- Two of these lead a waste box for used urine strips into an analyzer from the left, one on each side.
- Datum: the steel shelf on which the box slides.
- The polypropylene box is 147 mm wide at its rim, 73 up, and narrows downward by 1° a side. At 5 mm above the shelf it is 144.6 wide.
- The guiding edges are to stand 145.6 apart.
- M3 nuts in the shelf lie 5.5 mm outside each guiding edge, 21 and 87 mm from the rail's entry end.
- A hand pushes the box in without looking, often a little askew.
- Drips of urine, washing with disinfectant, no grease.
- 1,000 a year.

A box pushed in askew must find its own way, and then run with little play. The rail is a flat strip of acetal, 97 x 11 x 5 mm, which slides dry against polypropylene and doesn't rust. A flat outline needs no tool, so it is cut by laser.

Over the first 15 mm the guiding edge slopes back by 4 mm. With a rail on each side, the entry is 8 mm wider than the running width. After that the box has 0.5 mm on either side.

Two 3.4 mm holes lie on the middle of the width. Since the piece is the same above and below, turning it over makes the rail for the opposite side, and one drawing covers both.

The part in OpenSCAD (millimetres):

```openscad
// Box rail. Leads the waste box in; y = 0 is its guiding edge.
//
// x counts from the middle of the analyzer: the entry end is at x = -243.

$fn = 96;

CLEARANCE_3 = 3.4;
BOX_RAIL_X = [-243, -146];
BOX_RAIL_W = 11;
BOX_RAIL_T = 5;
BOX_RAIL_HOLES = [-222, -156];
eps = 0.01;

left = BOX_RAIL_X[0];
right = BOX_RAIL_X[1];
w = BOX_RAIL_W;

module outline() {
    hull() {
        polygon([[left, 4], [left + 15, 0], [left + 15, 4]]);
        translate([right - 1, 1]) circle(r = 1);
        translate([right - 2, w - 2]) circle(r = 2);
        translate([left + 2, w - 2]) circle(r = 2);
    }
}

module rail() {
    difference() {
        linear_extrude(BOX_RAIL_T) outline();
        for (x = BOX_RAIL_HOLES)
            translate([x, w / 2, -eps])
                cylinder(d = CLEARANCE_3, h = BOX_RAIL_T + 2 * eps);
    }
}

rail();
```
